Design the pole-end fitting of a 24 kV line insulator. It joins a glass-fibre rod to the pole's hardware. Distances run from the coupling pin's centre towards the rod.

- Pole hardware, between two ears: an eye of 16 mm round stock, or a flat tongue 14 mm thick and 45 mm across with an 18 mm hole.
- Pin: 16 mm, in 18 mm holes. Its head is 25 mm across with a 0.8 mm radius beneath. A split pin of 3.7 mm wire crosses it 45 mm from the head's underside.
- Rod: 17 mm, on the axis, square end at 34 mm, its edge chamfered 1 mm. Its fibres must not be cut or nicked.
- Rubber is moulded over the fitting's open end from 71 mm onwards, up to 36 mm across, and must seal there. The fitting ends by 100 mm.
- Pull: 70 kN for a minute without breaking, 35 kN lasting without yielding.
- Outdoors for 30 years, corrosivity C3.
- 100,000 a year.

The rod can't be threaded or pinned, so the fitting grips it by friction: a 28 mm barrel, drilled 17.5 mm and crimped by eight jaws over 53 mm. At 70 kN the mean shear on the rod is 25 MPa; pull tests must prove the grip. The mouth is belled to 20 mm to spare the fibres, and a rounded 29 mm bead keys the rubber.

I drop-forge it in C45 with the ears on edge, so the dies form the slot instead of a cutter. That takes 4 degrees of draft. The gap is 19 mm at its narrowest, and the floor, at 26 mm, clears a slack tongue reaching 24.5 mm.

The ears are 42 mm across and carry about 180 MPa beside the hole at 70 kN. Draft makes the cheek fall 1 mm over the head's 28 mm seat, so one ear is spot-faced 1 mm deep. A 19.6 mm countersink clears the radius under the head, even with the pin off centre. Galvanising protects it; the bore is masked.

The model, in CadQuery:

```python
"""Clevis."""

from math import cos, pi, radians, sin, tan
import cadquery as cq

HOLE_D = 18  # takes the 16 mm pin of IEC 60471
BARREL_D = 28
MOUTH = 98
GRIP = 64  # rod in the barrel; its tail stays unsqueezed behind the crimp and keys it
SEAT = MOUTH - GRIP
BORE_D, BORE_POINT = 17.5, 140  # as drilled, before crimping
BELL_D, BELL_L = 20, 5  # the bell mouth leads the rod in, spares its fibres and fills with rubber
BEAD_D, BEAD_L, BEAD_RAMP, BEAD_R = 29, 3, 1, 2  # rounds the mouth and keys the rubber
JAWS, CRIMP_DEPTH, CRIMP_FROM = 8, 0.5, 40  # flats that the crimping jaws leave
CRIMP_TO = MOUTH - BELL_L
ROD_D, ROD_CHAMFER = 17, 1
SQUEEZE = 0.2  # on the diameter; the jaws close to a set pressure, proved by pull tests
EAR_D, CLEVIS_W, GAP = 42, 40, 19  # takes a tongue of IEC 60471 size 16
THROAT, THROAT_R = 26, 4  # pin centre to the slot's floor; clears a slack tongue or a 5/8 inch eye bolt
CROWN_H, CROWN_EDGE, CROWN_BACK, CROWN_R = 32, 32, 35, 7
WAIST_R, EAR_EDGE_R, CROWN_BLEND_R = 20, 2.5, 4
EAR_DRAFT, CHEEK_R = 4, 20  # the ears thin away from the parting
SPOT_D, SPOT_DEPTH, SPOT_SINK_D = 28, 1, 19.6  # flat seat for the pin's head, countersunk for its fillet
BORE_SLOPE = tan(radians(90 - BORE_POINT / 2))
BORE_TIP = SEAT - (ROD_D / 2 - ROD_CHAMFER) * BORE_SLOPE
PIN_Y = CLEVIS_W / 2 - SPOT_DEPTH


def barrel(start):
    """The solid barrel along +x, with the bead at its mouth."""
    return (
        cq.Workplane("XY")
        .moveTo(start, 0)
        .lineTo(MOUTH, 0)
        .lineTo(MOUTH, BEAD_D / 2 - BEAD_R)
        .tangentArcPoint((-BEAD_R, BEAD_R))
        .lineTo(MOUTH - BEAD_L, BEAD_D / 2)
        .lineTo(MOUTH - BEAD_L - BEAD_RAMP, BARREL_D / 2)
        .lineTo(start, BARREL_D / 2)
        .close()
        .revolve(360, (0, 0, 0), (1, 0, 0))
    )


def jaw_marks():
    """What the straight crimping jaws press in."""
    length = CRIMP_TO - CRIMP_FROM
    corner_r = (BARREL_D / 2 - CRIMP_DEPTH) / cos(pi / JAWS)
    angles = [(2 * i + 1) * pi / JAWS for i in range(JAWS)]
    flats = (
        cq.Workplane("YZ", origin=(CRIMP_FROM, 0, 0))
        .polyline([(corner_r * cos(a), corner_r * sin(a)) for a in angles])
        .close()
        .extrude(length)
    )
    return cq.Workplane("YZ", origin=(CRIMP_FROM, 0, 0)).circle(BEAD_D / 2).extrude(length).cut(flats)


def bore(crimped):
    """The blind bore with its bell mouth. The rod seats in its cone; the wall closes only under the jaws."""
    drilled = BORE_D / 2
    wall = (ROD_D - SQUEEZE) / 2 if crimped else drilled
    return (
        cq.Workplane("XY")
        .polyline([(BORE_TIP, 0), (MOUTH, 0), (MOUTH, BELL_D / 2), (CRIMP_TO, wall), (CRIMP_FROM, wall),
                   (BORE_TIP + drilled * BORE_SLOPE, drilled)])
        .close()
        .revolve(360, (0, 0, 0), (1, 0, 0))
    )


def clevis_body():
    """Two round ears on an arched crown, blended into the barrel; the dies part on z = 0."""
    h = CROWN_H / 2
    w = CLEVIS_W / 2
    tip = w - EAR_D * tan(radians(EAR_DRAFT))
    end = (
        cq.Workplane("YZ", origin=(-EAR_D, 0, 0))
        .polyline([(w, 0), (tip, EAR_D), (-tip, EAR_D), (-w, 0), (-tip, -EAR_D), (tip, -EAR_D)])
        .close()
        .extrude(2 * EAR_D)
        .edges("<Y or >Y")
        .fillet(CHEEK_R)
    )
    ears = cq.Workplane("XZ", origin=(0, CLEVIS_W, 0)).circle(EAR_D / 2).extrude(2 * CLEVIS_W)
    side = (
        cq.Workplane("XZ", origin=(0, CLEVIS_W, 0))
        .moveTo(0, h)
        .lineTo(0, -h)
        .lineTo(CROWN_EDGE, -h)
        .threePointArc((CROWN_BACK, 0), (CROWN_EDGE, h))
        .close()
        .extrude(2 * CLEVIS_W)
        .union(ears)
        .edges("|Y")
        .edges("<X")
        .fillet(WAIST_R)
    )
    upper = cq.Workplane("XY").box(2 * EAR_D, 2 * EAR_D, EAR_D, centered=(True, True, False))
    slot = (
        cq.Workplane("XY")
        .center(THROAT - EAR_D, 0)
        .sketch()
        .rect(2 * EAR_D, GAP)
        .vertices()
        .fillet(THROAT_R)
        .finalize()
        .extrude(EAR_D, taper=-EAR_DRAFT)
    )
    return (
        end.intersect(side)
        .edges(">X")
        .fillet(CROWN_R)
        .intersect(upper)
        .cut(slot)
        .edges(cq.selectors.BoxSelector((-EAR_D, -EAR_D, EAR_D / 4), (0, EAR_D, EAR_D)))
        .fillet(EAR_EDGE_R)
        .mirror("XY", union=True)
        .union(barrel(THROAT + THROAT_R))
        .faces(cq.selectors.NearestToPointSelector(((CRIMP_FROM + CRIMP_TO) / 2, 0, 0)))
        .edges()
        .filter(lambda e: e.Center().x < CRIMP_FROM)
        .fillet(CROWN_BLEND_R)
    )


crimped = True

clevis = (
    clevis_body()
    .copyWorkplane(cq.Workplane("ZX", origin=(0, CLEVIS_W / 2, 0)))
    .cboreHole(HOLE_D, SPOT_D, SPOT_DEPTH)
    .copyWorkplane(cq.Workplane("ZX", origin=(0, PIN_Y, 0)))
    .cskHole(HOLE_D, SPOT_SINK_D, 90)
    .cut(bore(crimped))
)
if crimped:
    clevis = clevis.cut(jaw_marks())

result = clevis
```
